This idle wheel makes the first fold of a lock seam inside a 45 mm pipe running at 9.5 m/min: it turns the hooked lip of the 0.5 mm strip up round the plain lip beside it. It runs on a 6 mm pin in a pocket 16 mm wide, on two PTFE-lined composite bushes of 8 mm outside diameter and 7 mm length with 12 × 1 mm flanges at the wheel's ends; from the pin's axis the pipe's bore is 12.5 mm up and another wheel's rim 10.5 mm down, while the lips hang to about 6 mm above the axis, some 2.5 mm to the drive side of the wheel's middle, and the hook reaches about 2 mm past the middle on the other side. Folding the hook takes under 200 N; allow 300 N radially, with side thrust, for 2,000 hours without wearing out; yearly need is 20.

Strip slides on the flanks of this groove for 2,000 hours, so the wheel is turned from 100Cr6 bearing steel and hardened.

Its width follows from the pocket: 16 mm less two 1 mm flanges and 0.2 mm of play gives 13.8 mm. The diameter is 20 mm, which clears the wheel below.

The groove is off centre, where the lips hang. Its floor lies 5.7 mm from the axis, just below their ends, where the groove is about 2.3 mm wide, enough for the three plies of the folded hook, 1.5 mm in all. On the hook's side a shallow flank starts 5 mm from the middle, so it catches the tip at 2 mm and turns it up as the groove steepens. The other flank only has to gather the lips and is much shorter. All edges of the groove are rounded.

Under the floor 1.7 mm of steel remains over the bushes, whose seat is 8 H7 (8.000 to 8.015 mm), measured after hardening. Such bushes are made 0.025 to 0.055 mm over their 8 mm, to press into an H7 bore; in a tighter seat of 7.98 mm their own bore would close to between 5.97 and 6.02 mm and could bind on the pin. In the H7 seat the bushes' bore comes to between 5.990 and 6.055 mm, in which the present pin, ground to h6 (5.992 to 6.000 mm), can still just bind. So the pin's designer is asked to have it ground to f7 (5.978 to 5.990 mm); the 5.97 mm holes that hold its ends still grip it, by 0.008 to 0.020 mm.

The part in OpenSCAD (millimetres):

```openscad
// Hook wheel.

$fn = 96;

MANDREL_GROOVE = 16;
HOOK_WHEEL_D = 20;
WHEEL_BUSH = [6, 8, 7, 12, 1];

WHEEL_HALF = MANDREL_GROOVE / 2 - 0.1;
BUSH_BORE = WHEEL_BUSH[1];  // H7 after hardening; the bushes are made oversize for it

r = HOOK_WHEEL_D / 2;
knee = r - 1.5;
floor_r = r - 4.3;
eps = 0.01;

function unit(v) = v / norm(v);

// Points of the arc that rounds corner p, between its neighbours a and b.
function corner_arc(a, p, b, radius, steps = 16) =
    let (
        u = unit(a - p),
        v = unit(b - p),
        half_angle = acos(u * v) / 2,
        centre = p + unit(u + v) * radius / sin(half_angle),
        start = p + u * radius / tan(half_angle) - centre,
        from = atan2(start.y, start.x),
        turn = (180 - 2 * half_angle) * sign(u.y * v.x - u.x * v.y)
    )
    [for (i = [0 : steps])
        centre + radius * [cos(from + turn * i / steps), sin(from + turn * i / steps)]];

// A closed outline. [u, v] is a corner, [u, v, r] a rounded one.
function outline(points) =
    let (n = len(points), corners = [for (p = points) [p[0], p[1]]])
    [for (k = [0 : n - 1])
        each len(points[k]) == 3
            ? corner_arc(corners[(k + n - 1) % n], corners[k], corners[(k + 1) % n], points[k][2])
            : [corners[k]]];

// Revolves an outline of [place along the axis, radius] about the X axis.
module turned(points) {
    rotate([0, 90, 0])
        rotate_extrude()
            polygon([for (p = outline(points)) [p.y, p.x]]);
}

// Bored for two flanged bushes.
module mandrel_wheel(face, rim) {
    half = WHEEL_HALF - WHEEL_BUSH[4];
    difference() {
        turned(concat(
            [[-half, 0], [-half, rim, 0.5]],
            face,
            [[half, rim, 0.5], [half, 0]]
        ));
        rotate([0, 90, 0])
            cylinder(d = BUSH_BORE, h = 2 * (half + eps), center = true);
    }
}

mandrel_wheel([
    [-5, r, 2],
    [-0.4, knee, 1.5],
    [0.9, floor_r, 1.2],
    [3.3, floor_r, 1.2],
    [4, knee, 1.5],
    [5.8, r, 1]
], r);
```
